An arm on the front of a driverless vehicle carries a mast with a navigation laser. We need a stiffener for the corner under the arm, where it meets its foot.

- The arm is a steel hollow section, 100 mm wide, 200 high, 6 mm wall. It runs 1,325 mm from the foot's face to the mast's axis.
- The foot is an upright 15 mm steel plate. It reaches 163 mm below the arm's underside.
- Two bolt heads lie 75 mm to each side of the middle, 78 mm below the arm.
- Moment at the foot's face, with a factor of two for floor joints: 2.2 kN m, arm downward.
- The laser must not nod, so stiffness matters more than strength.
- Hands come near it. One a vehicle, six a year.

The arm itself is barely loaded: 2.2 kN m on a section modulus of 170,000 mm³ is 13 MPa. The weak place is the foot. Below the arm it is a bare 15 mm plate, which would bend away instead of pressing on the vehicle.

A triangular rib on the middle line puts that part of the foot to work. It is 155 mm high, so it ends 8 mm above the foot's lower edge, and runs 600 mm along the arm, nearly half its length, so the stiffness fades out gradually. At 10 mm thick it stands well clear of both bolt heads.

It is laser-cut from S235, the usual weldable plate, since stress decides nothing here. Both tips end in 8 mm flats: a sharp point would burn away under the weld. The edges are broken by 0.3 mm by hand before painting.

The inner corner is cut off by 12 mm each way. The weld between arm and foot runs through it, with legs of about 6 mm to suit the arm's wall. A square corner would ride on that weld, 3 mm off both arm and foot, instead of seating.

CAD program (FreeCAD, mm):

```python
"""Under gusset. The origin is the corner between foot and arm; X runs out along the arm, Y down the foot, and Z through the thickness."""

import FreeCAD as App
import Part
from FreeCAD import Vector

EDGE_BREAK = 0.3  # by hand, before painting; drawn on the welded edges too, which don't need it
GUSSET_T, GUSSET_TOE = 10, 8
GUSSET_COPE = 12  # clears the weld between arm and foot
UNDER_GUSSET = (600, 155)


def shape(points):
    corners = [Vector(x, y, 0) for x, y in points]
    return Part.Face(Part.makePolygon(corners + corners[:1]))


def break_edges(sheet, t, size):
    """Both corners of every cut through a sheet of thickness t. Size 0 leaves it as it comes off the laser."""
    if not size:
        return sheet
    return sheet.makeChamfer(size, [e for e in sheet.Edges if abs(e.CenterOfMass.z - t / 2) > 1e-4])


def gusset(length, height, edge):
    plate = shape([(GUSSET_COPE, 0), (length, 0), (length, GUSSET_TOE), (GUSSET_TOE, height), (0, height), (0, GUSSET_COPE)]).extrude(Vector(0, 0, GUSSET_T))
    return break_edges(plate, GUSSET_T, edge)


edge = EDGE_BREAK

result = gusset(*UNDER_GUSSET, edge)
Part.show(result)
```
